- Holds a battery to the roof inside a toy quadcopter, and takes up the gap between a flat face and a round one.
- Datum: the battery's top face, at the craft's centre; y runs along the craft.
- Battery: 5.3 g foil pouch, flat over 13 mm of width and from y -9.7 to 12.5 mm. Nothing sharp or hard may press on it.
- Roof: the inside of a cylinder along y, radius 14.25 mm, with its axis 10.3 mm below the datum. Beyond y ±8.7 mm it curves down at both ends.
- Load: a hard landing pulls the battery away from the roof with about 2 N.
- Indoor temperatures, plus the battery's own warmth.
- Yearly need: 100,000.

The gap is 3.95 mm under the roof's crown and shrinks to each side, so the pad must be thick enough to touch at the middle and soft enough to give at the edges. Closed-cell foam tape, 4 mm thick with adhesive on both faces, does both and is kind to the pouch.

At 9 mm wide, its edges lie where the gap is 3.2 mm, so they are squeezed by a fifth while the middle just touches. The whole face sticks. A pad as wide as the battery's flat top would be squeezed by about 40 % at its edges.

The length is 17 mm, which keeps both ends on the straight part of the roof. That gives about 150 mm² of adhesive, and 2 N over it is only 0.013 MPa. The outline is a plain rectangle with 1 mm corners, die cut from strip.

The model, in build123d:

```python
"""Foam tape. A closed-cell pad, adhesive on both faces, between the cell and the roof."""

from build123d import *

TAPE_W, TAPE_L, TAPE_T = 9, 17, 4  # it lies on the round roof with its whole face, squeezed by a fifth at its edges
PAD_CORNER = 1

with BuildPart() as tape:
    with BuildSketch():
        RectangleRounded(TAPE_W, TAPE_L, PAD_CORNER)
    extrude(amount=TAPE_T)

result = tape.part
```
